- Outer skin of the round base of a table-top singing bird cage. It hides the movement and carries a band of floral ornament in low relief.
- Datum: the cage's axis, with z = 0 at the table.
- Top: rests on a floor plate of 68 mm radius whose upper face is at z = 69.5. A cage ring clamps it from above; the ring's spigot has a radius of 65.7 mm and its flange reaches 69.8 mm.
- Inside: the movement reaches a radius of 80.8 mm at z = 19 to 23. A bottom plate of 88.2 mm radius lies at z = 14 to 16. The shell is lowered over both from above.
- Leave at least 8 mm under the rim for a finger. Stay within 200 mm diameter.
- People lift the product by this rim with bare hands.
- Heated rooms; 200 a year.

It is a thin round skin with no load but hands and the clamp, so I spin it from 0.5 mm brass. The top opening has a radius of 66 mm. That clears the ring's spigot by 0.3 mm and leaves 2 mm lying on the floor plate.

From there the form swells to a lip of about 84 mm, draws in to a drum of 82 mm and steps out to a rim of 90 mm. The lip is wider than the drum below it, so a solid mandrel could not be withdrawn; it has to be split.

The ornament is rolled into the drum, hollow behind, so it takes no room from the movement. It repeats 18 times round the drum, 28.6 mm each. The flowers stand 0.3 mm proud between two rows of 180 beads.

The rim ends at z = 10 and is turned inward in a hem 3 mm high, so fingers meet a rounded fold. The hem's inner radius is 88.7 mm, which passes the bottom plate with 0.5 mm to spare.

The part in build123d (millimetres):

```python
"""Base shell. Beads, ribs and frieze are embossed: hollow from the inside."""

import math
from build123d import *
from build123d.topology import SkipClean

def polar(r, angle, about=(0, 0)):
    return about[0] + r * math.cos(math.radians(angle)), about[1] + r * math.sin(math.radians(angle))


SHELL_T = 0.5
RIM_R, RIM_Z, RIM_TOP = 90, 10, 16.8
HEM_R, HEM_H = 0.65, 3  # the rim is turned in, so that the hand meets no cut edge
DRUM_R, DRUM_Z, DRUM_TOP = 82, 19.6, 58
LIP_R, LIP_Z = 84, 60.5
SHELL_TOP, SHELL_FLAT_R, SHELL_HOLE_R = 70, 72, 66
BEADS, BEAD_R, BEAD_H, BEAD_ROWS = 180, 1.15, 0.7, (25, 51.5)
FRIEZE_Z, FRIEZE_H, FRIEZE_REPEATS, RELIEF = 37.5, 13, 18, 0.3


def path(points, radii, close=False):
    """Straight lines through the points, with an arc of the given radius at each corner."""
    points, stops = [Vector(p) for p in points], []
    radii = radii if isinstance(radii, list) else [radii] * len(points)
    for k, (p, r) in enumerate(zip(points, radii)):
        if not r or not close and k in (0, len(points) - 1):
            stops.append((p, None, p))
            continue
        back, on = (points[k - 1] - p).normalized(), (points[(k + 1) % len(points)] - p).normalized()
        half_angle = math.radians(back.get_angle(on)) / 2
        leg = r / math.tan(half_angle)
        stops.append((p + back * leg, p + (back + on).normalized() * (r / math.sin(half_angle) - r), p + on * leg))
    edges = []
    for k, (start, middle, end) in enumerate(stops):
        if middle is not None:
            edges.append(Edge.make_three_point_arc(start, middle, end))
        following = stops[(k + 1) % len(stops)][0]
        if (close or k < len(stops) - 1) and (following - end).length > 1e-6:
            edges.append(Edge.make_line(end, following))
    return Wire(edges)


def upward(wire):
    face = Face(wire)
    return face if face.normal_at().Z > 0 else -face


def outline(*points):
    """A flat face through corners (x, y) or (x, y, corner radius)."""
    return upward(path([p[:2] for p in points], [p[2] if len(p) > 2 else 0 for p in points], close=True))


def contour(*steps):
    """A flat face: a point is reached by a line, a pair of points by an arc through the first."""
    edges, here = [], steps[0]
    for step in (*steps[1:], steps[0]):
        arc = isinstance(step, list)
        end = step[1] if arc else step
        if math.dist(here, end) > 1e-6:
            edges.append(Edge.make_three_point_arc(here, *step) if arc else Edge.make_line(here, end))
        here = end
    return upward(Wire(edges))


def shell_line(inset, hemmed=True):
    """The spun profile from the opening down to the rim, inset from the outer face."""
    corners = [(SHELL_HOLE_R, SHELL_TOP, 0), (SHELL_FLAT_R, SHELL_TOP, 8), (79, 66.3, 14), (LIP_R + 0.4, LIP_Z, 2), (DRUM_R, DRUM_TOP, 1),
               (DRUM_R, DRUM_Z + 0.6, 2.5), (RIM_R, RIM_TOP, 1.6)]
    if hemmed:
        corners += [(RIM_R, RIM_Z, HEM_R), (RIM_R - 2 * HEM_R, RIM_Z, HEM_R), (RIM_R - 2 * HEM_R, RIM_Z + HEM_H, 0)]
    else:
        corners += [(RIM_R, RIM_Z + 2 * HEM_R - HEM_H - math.pi * (HEM_R - SHELL_T / 2), 0)]
    points, radii = [], []
    for k, (r, z, radius) in enumerate(corners):
        legs = [(Vector(b[:2]) - Vector(a[:2])).normalized() for a, b in zip(corners, corners[1:])][max(k - 1, 0):k + 1]
        inward = [Vector(leg.Y, -leg.X) for leg in (legs[0], legs[-1])]
        points.append(Vector(r, z) + (inward[0] + inward[1]) * (inset / (1 + inward[0].dot(inward[1]))))
        radii.append(radius and radius + math.copysign(inset, legs[0].cross(legs[-1]).Z))
    return path(points, radii)


def shell_section(hemmed=True):
    outer, inner = shell_line(0, hemmed), shell_line(SHELL_T, hemmed)
    return Plane.XZ * Face(Wire([*outer.edges(), *inner.edges(), Edge.make_line(outer @ 0, inner @ 0), Edge.make_line(outer @ 1, inner @ 1)]))


def bead(r, height, hollow):
    """A low boss on z = 0, a little longer in y, with its root in the sheet; a blunt square punch raises it."""
    root = SHELL_T / 2
    if hollow:
        flank = outline((-1.1 * r, -root), (1.1 * r, -root), (0.45 * r, height), (-0.45 * r, height))
        return Solid.extrude(Plane.XZ.offset(-2 * r) * flank, (0, -4 * r, 0)) & Solid.extrude(Plane.YZ.offset(-2 * r) * flank, (4 * r, 0, 0))
    across, along = ((size * size + height * height) / (2 * height) for size in (r, 1.15 * r))
    tip, low = math.sqrt(along**2 - (along - across) ** 2), height - across
    spindle = Solid.revolve(Plane.YZ * contour((-tip, low), (tip, low), [(0, low - across), (-tip, low)]), 360, Axis((0, 0, low), (0, 1, 0)))
    return spindle.split(Plane.XY.offset(-root))


def petal(length, width, hollow):
    """A pointed leaf in low relief on z = 0, along x; its punch has straight sides."""
    tips, left, right = [(-length / 2, 0), (length / 2, 0)], (0, width / 2), (0, -width / 2)
    if hollow:
        face = outline(tips[0], (-length / 6, left[1]), (length / 6, left[1]), tips[1], (length / 6, right[1]), (-length / 6, right[1]))
    else:
        face = contour(tips[0], [left, tips[1]], [right, tips[0]])
    return Solid.extrude(Pos(0, 0, -SHELL_T / 2) * face, (0, 0, RELIEF + SHELL_T / 2))


def frieze(r):
    """One repeat of the two bead rows and of the band of flowers and leaves, standing on that radius."""
    def on_drum(along, z, turn=0):
        return Rot(0, 0, math.degrees(along / DRUM_R)) * Pos(r, 0, z) * Rot(0, 90, 0) * Rot(0, 0, 90 + turn)

    repeat, count, hollow = 2 * math.pi * DRUM_R / FRIEZE_REPEATS, BEADS // FRIEZE_REPEATS, r < DRUM_R
    pearl, heart, leaf, bud = bead(BEAD_R, BEAD_H, hollow), bead(1.1, RELIEF, hollow), petal(5.4, 2.4, hollow), petal(3.6, 2.2, hollow)
    sprig = [(7.3, 3.8, 20), (8.6, 0, 0), (7.3, -3.8, -20), (12.2, 3, -62), (12.2, -3, 62)]  # along, across, turn
    petals = [(*polar(3.3, angle), angle) for angle in range(18, 378, 72)]
    return [*[on_drum((k + 0.5) * repeat / count, z) * pearl for k in range(count) for z in BEAD_ROWS], on_drum(repeat / 2, FRIEZE_Z) * heart,
            *[on_drum(repeat / 2 + along, FRIEZE_Z + across, turn) * bud for along, across, turn in petals],
            *[on_drum(repeat / 2 + side * along, FRIEZE_Z + side * across, turn) * leaf for along, across, turn in sprig for side in (1, -1)]]


step = 360 / FRIEZE_REPEATS
with SkipClean(), BuildPart() as sector:
    revolve(shell_section(), Axis.Z, step)
    for r, mode in ((DRUM_R, Mode.ADD), (DRUM_R - SHELL_T, Mode.SUBTRACT)):
        for z in (FRIEZE_Z - FRIEZE_H / 2, FRIEZE_Z + FRIEZE_H / 2):
            revolve(Plane.XZ * contour((r, z - 0.6), [(r + 0.3, z), (r, z + 0.6)]), Axis.Z, step, mode=mode)
        add(frieze(r), clean=False, mode=mode)
with SkipClean(), BuildPart() as part:
    with PolarLocations(0, FRIEZE_REPEATS):
        add(sector.part, clean=False)

result = part.part
```
